Seal the joint between the base and the hinged cover of a wall box that is hosed down (Type 4X). The seal lives in a groove in the cover, 7 mm wide and 9.5 mm deep, with 1° of draft. The groove runs 6.3 to 13.3 mm outside a 251 × 302 mm rectangle with 17 mm corner radii.

When the cover shuts, a tongue on the base enters the middle of the groove. It is 2.5 mm wide and reaches 4.4 mm past the groove's mouth, where the two mouldings meet. Four screws, up to 320 mm apart, pull the cover down, so the seal must close under little force and allow for 0.5 mm of error either way. It has to recover each time the cover is opened for service, and must stay in the cover. One per box, 4,000 boxes a year.

Only four screws close about 1.1 m of joint, so the seal has to be soft: polyurethane foam rather than solid rubber. It is moulded as one endless ring, because a cut strip would have a butt joint for the hose to find.

Thickness decides the squeeze. At 7.5 mm the foam's face lies 2 mm inside the groove, and the tongue presses in 4.4 − 2 = 2.4 mm, or 32%. An error of 0.5 mm changes this to 25% or 39%, so the joint still closes. Foam that filled the 9.5 mm depth would be squeezed 46% and push harder on the cover; at 5.5 mm only 0.4 mm of contact would be left.

The ring is about 7 mm wide and fills the groove, which gives it a broad face for bonding and keeps it from shifting under the tongue. Its sides have 1° of draft, like the groove.

CAD program (FreeCAD, mm):

```python
"""Gasket."""

import math

import FreeCAD as App
import Part
from FreeCAD import Vector

DRAFT = 1
ROOM_W, ROOM_H, ROOM_R = 251, 302, 17
GROOVE_IN = 6.3
GROOVE_OUT = 13.3
GROOVE_DEPTH = 9.5
GASKET_T = 7.5


def drafted(out, z0, z1, draft=DRAFT):
    """Makes a solid of the room's outline from z0 to z1, narrowing by the draft."""
    inset = abs(z1 - z0) * math.tan(math.radians(draft))
    return Part.makeLoft([room(out, z0), room(out - inset, z1)], True, True)


def room(out, z):
    """The outline of the box's room, moved outward, at height z."""
    x, y = ROOM_W / 2 + out, ROOM_H / 2 + out
    r = ROOM_R + out
    cx, cy = x - r, y - r
    k = r * math.sqrt(0.5)
    edges = [
        Part.LineSegment(Vector(-cx, -y, z), Vector(cx, -y, z)),
        Part.Arc(Vector(cx, -y, z), Vector(cx + k, -cy - k, z), Vector(x, -cy, z)),
        Part.LineSegment(Vector(x, -cy, z), Vector(x, cy, z)),
        Part.Arc(Vector(x, cy, z), Vector(cx + k, cy + k, z), Vector(cx, y, z)),
        Part.LineSegment(Vector(cx, y, z), Vector(-cx, y, z)),
        Part.Arc(Vector(-cx, y, z), Vector(-cx - k, cy + k, z), Vector(-x, cy, z)),
        Part.LineSegment(Vector(-x, cy, z), Vector(-x, -cy, z)),
        Part.Arc(Vector(-x, -cy, z), Vector(-cx - k, -cy - k, z), Vector(-cx, -y, z)),
    ]
    return Part.Wire([edge.toShape() for edge in edges])


part = drafted(GROOVE_OUT - 0.05, GROOVE_DEPTH - GASKET_T, GROOVE_DEPTH)
part = part.cut(drafted(GROOVE_IN, GROOVE_DEPTH, 0))

result = part
Part.show(result)
```
